Spacers hold the sheet-metal floors of an indoor delivery robot apart, and carry everything above them.

Requirements:
- Holds two parallel steel plates 88 mm apart, face to face
- Each plate has a 6.6 mm hole on the spacer's axis; an M6 x 16 cap screw comes through it from outside. The plates are 3 or 5 mm thick
- Load: the full robot weighs 736 N. The part of it above the spacers normally rests on five, but a jolt may put as much as the whole weight on one
- Room: 30 mm across, centred on the screws
- Dry, indoors
- Eleven per robot, 2,000 robots a year: 22,000

With 22,000 a year, the best spacer is one that needs almost no work. A 20 x 20 mm slotted aluminium profile already has a 5 mm hole down its middle, which is the size to tap M6. So the piece is a saw cut at 88 mm and a thread in each end.

The threads are 16 mm deep. The screw reaches 13 mm in through a 3 mm plate and 11 mm through a 5 mm one, so it never bottoms.

Strength doesn't decide the section. About 167 mm² of metal is left at the tapped ends, so even the whole 736 N on one pillar is 4.4 MPa. The square end gives the plate a broad seat, which resists tilting better than a thin round standoff. The length matters most, since pillars of unequal length would bend the plates as they are screwed down.

The model, in build123d:

```python
"""Pillar."""

from build123d import *

PILLAR_L = 88
PROFILE = 20
SHELF_PIN = (4, 40)


def pin(point, way, diameter, length):
    return Solid.make_cylinder(diameter / 2, length, Plane(point, z_dir=way))


UP = (0, 0, 1)
DOWN = (0, 0, -1)
ASTERN = (1, 0, 0)
SLOT_LIP, SLOT_FLOOR, PROFILE_THREAD = 8.2, 4, 16
length = PILLAR_L
pins = ()

slot = [(3.1, 11), (3.1, SLOT_LIP), (5.5, SLOT_LIP), (5.5, 6.6), (2.9, SLOT_FLOOR)]
with BuildPart() as bar:
    with BuildSketch():
        RectangleRounded(PROFILE, PROFILE, 1.5)
        Circle(2.5, mode=Mode.SUBTRACT)
        with PolarLocations(0, 4):
            Polygon(*slot[::-1], *[(-x, y) for x, y in slot], align=None, mode=Mode.SUBTRACT)
    extrude(amount=length)
    add([pin((0, 0, 0), UP, 6, PROFILE_THREAD), pin((0, 0, length), DOWN, 6, PROFILE_THREAD), *[pin((-PROFILE, 0, z), ASTERN, SHELF_PIN[0], 2 * PROFILE) for z in pins]], mode=Mode.SUBTRACT)

result = bar.part
```
